Design the round plate that closes the middle of a wheel cover on a warehouse vehicle, 300 a year.
- The cover is printed plastic with a 106 mm opening. Round it lies a flat seat in a recess 144 mm across and 2 mm deep, whose rim is cut away at the bottom.
- The seat has six pilot holes for 2.9 mm tapping screws on a 120 mm circle, the first 30° above horizontal.
- The centre is 85 mm above the floor, and nothing may come lower than 12 mm.
- It may stand up to 5 mm out from the seat, without screw heads.
- Shoes and pallet corners hit it: allow 200 N at the middle.
- It should look like a wheel's centre, in a darker tone than the white body.

I make it a flat disc, laser-cut from 3 mm 5052 aluminium, tumbled to take off the sharp edge and powder coated dark grey.

At 140 mm across it sits in the recess with 2 mm to the rim and stays 15 mm off the floor. It rests on 17 mm of seat beyond the opening.

With 200 N on a 20 mm patch at the middle, a 3 mm plate held at the edge of the opening sees about 34 MPa, far below the alloy's yield. It stands 1 mm proud of the recess.

Six 3.4 mm holes on the 120 mm circle give the 2.9 mm screws some play, and leave 8.3 mm of metal to the rim.

The part in FreeCAD (millimetres):

```python
"""Cover disc."""

import math
import FreeCAD as App
import Part
from FreeCAD import Vector

DISC_D = 140
DISC_T = 3
CIRCLE = 120
CLEAR = {3: 3.4}


def polar(r, angle):
    return r * math.cos(math.radians(angle)), r * math.sin(math.radians(angle))


def circle_of(d, count, start=0):
    return [polar(d / 2, start + 360 * k / count) for k in range(count)]


disc = Part.makeCylinder(DISC_D / 2, DISC_T)
holes = [
    Part.makeCylinder(CLEAR[3] / 2, DISC_T + 2, Vector(x, y, -1))
    for x, y in circle_of(CIRCLE, 6, 30)
]
disc = disc.cut(holes)

result = disc
Part.show(result)
```
